The fixed rear half of a clear laboratory hood's top carries the hood's door, which weighs 2.9 kg and folds back over it. Take the middle of the hinge line as datum, y to the rear: the door's edge stops at y = -1; the hood's 8 mm sides have their outer faces at x = ±385 and M4 threads in their top edges at x = ±381, y = 45 and 115; the 8 mm back ends at y = 150, with threads at x = ±153, y = 146. Five friction hinges of 1.5 N m each, 45 mm long, sit at x = 0, ±170 and ±340, with two M4 holes 28 mm apart and 14 behind the pin. Users must see the samples from above.

The view from above calls for clear sheet, and a flat panel needs no forming, so this is 6 mm acrylic cut to 770 × 149 mm. Its holes are drilled in a jig. It lies on the sides and the back and ends flush with their outer faces. Its front edge stops at y = 1, which leaves a 2 mm seam to the door.

The thickness follows from the hinges. One hinge can put 1.5 N m into the sheet over its 45 mm length. Less two 4.5 mm holes, that is 1,500 / (36 × 6² / 6) = 7 MPa, modest for acrylic. Ten such holes serve the hinges and six the hood.

The weak spot is the rim. The walls are 8 mm thick, so screws in their middle stand 4 mm from the panel's edge and leave 1.75 mm of acrylic outside each hole. Those screws may only be tightened lightly.

CAD program (build123d, mm):

```python
"""Hood roof. The origin lies on its underside, 11 mm below the middle of the hinge line."""

from build123d import *

CLEAR = {3: 3.4, 4: 4.5, 5: 5.5, 6: 6.6}  # ISO 273 medium
DECK_W, DECK_D = 770, 300
SIDE_T = 8
ROOF_T = 6
ROOF_SEAM = 1
SIDE_X = (DECK_W - SIDE_T) / 2
BACK_Y = (DECK_D - SIDE_T) / 2
ROOF_SCREWS = [(s * SIDE_X, y) for s in (-1, 1) for y in (45, 115)] + [(-153, BACK_Y), (153, BACK_Y)]
HINGE_X = (-340, -170, 0, 170, 340)
HINGE_HOLES = 14
DOWN = (0, 0, -1)
RIGHT = (1, 0, 0)
BACK = (0, 1, 0)
STANDS, HANGS = (Align.CENTER, Align.CENTER, Align.MIN), (Align.CENTER, Align.CENTER, Align.MAX)
CUT = Mode.SUBTRACT


def facing(point, way, across=None):
    """A place whose z axis points that way."""
    return Location(Plane(point, x_dir=across or (BACK if abs(way[0]) == 1 else RIGHT), z_dir=way))


def level(points, z):
    return [(x, y, z) for x, y in points]


def pair(apart, x=0, y=0):
    return [(x - apart / 2, y), (x + apart / 2, y)]


def block(x0, x1, y0, y1, z0, z1, mode=Mode.ADD):
    with Locations(((x0 + x1) / 2, (y0 + y1) / 2, z0)):
        Box(x1 - x0, y1 - y0, z1 - z0, align=STANDS, mode=mode)


def holes(points, way, d, depth):
    """Holes in a face that looks that way."""
    with Locations(*[facing(p, way) for p in points]):
        Cylinder(d / 2, depth, align=HANGS, mode=CUT)


HINGE_SCREWS = [p for x in HINGE_X for p, _ in pair(2 * HINGE_HOLES, x)]

with BuildPart() as part:
    block(-DECK_W / 2, DECK_W / 2, ROOF_SEAM, DECK_D / 2, 0, ROOF_T)
    holes(level(ROOF_SCREWS, 0), DOWN, CLEAR[4], ROOF_T)
    holes([(x, HINGE_HOLES, 0) for x in HINGE_SCREWS], DOWN, CLEAR[4], ROOF_T)

result = part.part
```
